Two of these go into each sideboard, 400 a year. Each joins the front and rear posts at one end of the case, near the floor, and holds the foot of the end panel. Heights are from the floor.

- The posts are 40 mm wide and their facing sides are 305 mm apart. Each has a mortise on its middle line, 10 mm wide and 25 mm deep, at full width from height 92 to 156.
- The end panel is 9.8 mm thick, on the same middle line. Its lower edge stands at 164, and it must be free to swell front to back.
- A drawer guide, 10 mm wide, is glued on top at height 174, flush with the posts' inner faces.
- Outside, a plinth board is glued on, flush against the posts, and hides everything below 98. The rail may reach down to 50.
- A hard pull on a door racks the case and puts about 20 Nm on each joint.

The rail keeps the end frame square, so I give it height where the joint needs it. It is teak, 40 mm thick to lie flush with the posts on both sides, and 100 mm high, from 74 to 174. The grain runs along it.

Each end has a tenon 64 mm high, 9.9 mm thick and 24 mm long. Under 20 Nm it bends at 20,000/(9.9 x 64²/6) = 3 MPa, which is little for teak. The shoulders are 18 mm above and below. They hide the mortise's round ends and bear on the post when the frame racks. The mortise is 1 mm deeper than the tenon, so the shoulders close before the tenon touches bottom.

Along the top runs a groove 10 mm wide and 10 mm deep. The panel stands in it without glue and can move lengthwise. The wood left beside the groove, 15 mm on each side, gives the drawer guide its seat.

The rail is sawn to size, then the tenons and the groove are cut.

The part in CadQuery (millimetres):

```python
"""Lower end rail."""

import cadquery as cq

CASE_D = 415
POST_W = 40
POST_D = 55
FLOOR_Z = 174  # bottom of the openings
LOWER = (74, FLOOR_Z)  # heights of the rail
POST_SPAN = CASE_D - 2 * POST_D
GROOVE, GROOVE_D = 10, 10  # width of grooves and mortises; depth for panels
GLUE_FIT = 0.1
TENON_L, SHOULDER = 24, 18
ON_END = (True, True, False)

rail = (
    cq.Workplane("XY", origin=(0, 0, LOWER[0]))
    .box(POST_W, POST_SPAN, LOWER[1] - LOWER[0], centered=ON_END)
)
panel_groove = (
    cq.Workplane("XY", origin=(0, 0, FLOOR_Z - GROOVE_D))
    .box(GROOVE, POST_SPAN, GROOVE_D, centered=ON_END)
)
tenons = (
    cq.Workplane("XY", origin=(0, 0, LOWER[0] + SHOULDER))
    .box(
        GROOVE - GLUE_FIT,
        POST_SPAN + 2 * TENON_L,
        LOWER[1] - LOWER[0] - 2 * SHOULDER,
        centered=ON_END,
    )
)

result = rail.cut(panel_groove).union(tenons)
```
